- Function: hold the inner end of a link pin on a grapple arm, so that the arm's outer plate doesn't carry the pin alone.
- Measured from the arm's pivot toward its tip: a 60 mm bush housing at 0, the link pin at 80 mm and 4 mm toward the stem, and the face of a 25 mm square spacer bar at 137.5 mm, with the bar's middle 4 mm away from the stem.
- The pin has a 20 mm neck here, with a shoulder on one face and an M16 lock nut on the other.
- Between the neighbours on either side, a cylinder eye and a link eye, there is 13 mm of room.
- The other arm's plates lie in the same layer. With the grapple shut empty, that arm's edge passes on the side away from the stem: 36 mm off at its tip, which is 28 mm from the pivot, and 24 mm off at the spacer's face.
- The link pulls with up to 20 kN, and half of it comes here. The pull runs roughly across the line from pivot to spacer.
- The part is welded to the housing and the bar. It doesn't touch stems.
- Two per head, 120 a year.

A pin held only by the outer plate would twist that plate with every grip. This second plate supports the pin's other end and takes about 10 kN.

It is cut from 12 mm plate, which fits the 13 mm room and leaves a little clearance. On the 20 mm neck the bearing pressure is 42 MPa (10 kN over 20 × 12 mm). Since the pin is clamped and doesn't turn in it, S355 is enough, and it welds easily to the housing and the bar.

The outline wraps the pivot housing with about 7 mm of plate round its 60.2 mm hole. It stays 63 mm deep at the link pin, leaving some 19 mm of metal on one side of the hole and 24 mm on the other. From there it narrows to 30 mm where it butts against the spacer. On the side away from the stem it clears the other arm's tip by only 1.5 mm, so no metal can be added beside the tip; the gap grows to about 5 mm at the link pin and 10 mm at the spacer. Held at both ends, it works as a short beam with the pin between its supports.

The pin's hole is 20 mm, so its shoulder has a face to pull against.

The part in FreeCAD (millimetres):

```python
"""Fork plate."""

import math
import FreeCAD as App
import Part
from FreeCAD import Vector

WELD_PLAY = 0.2
ARM_T = 12
LINK_PIN = (-80, -4)
SPACER_W = 25
WIDE_SPACER_AT = (-150, 4)
FORK_ROOT = WIDE_SPACER_AT[0] + SPACER_W / 2
FORK_PLAN = [(FORK_ROOT, -16), (-98, -38, 60), (38, -38, 37), (38, 37, 37), (-15, 37, 60), (FORK_ROOT, 14)]
WIDE_BOSS_D = 60
LINK_PIN_NECK = 20
UP = Vector(0, 0, 1)


def outline(corners):
    """A polygon of corners (x, y) or (x, y, radius)."""
    points, ends, arcs = [Vector(c[0], c[1], 0) for c in corners], [], []
    for k, corner in enumerate(corners):
        a, b = ((points[j % len(points)] - points[k]).normalize() for j in (k - 1, k + 1))
        radius, half = (corner[2] if len(corner) > 2 else 0), a.getAngle(b) / 2
        ends.append([points[k] + way * (radius / math.tan(half)) for way in (a, b)])
        if radius:
            middle = points[k] + (a + b).normalize() * (radius * (1 / math.sin(half) - 1))
            arcs.append(Part.Arc(ends[k][0], middle, ends[k][1]).toShape())
        else:
            arcs.append(None)
    edges = []
    for k in range(len(points)):
        edges.append(Part.LineSegment(ends[k - 1][1], ends[k][0]).toShape())
        if arcs[k]:
            edges.append(arcs[k])
    return Part.Face(Part.Wire(edges))


plate = outline(FORK_PLAN).extrude(UP * ARM_T)
boss_hole = Part.makeCylinder((WIDE_BOSS_D + WELD_PLAY) / 2, ARM_T + 2, Vector(0, 0, -1))
pin_hole = Part.makeCylinder(LINK_PIN_NECK / 2, ARM_T + 2, Vector(LINK_PIN[0], LINK_PIN[1], -1))

result = plate.cut(boss_hole).cut(pin_hole)
Part.show(result)
```
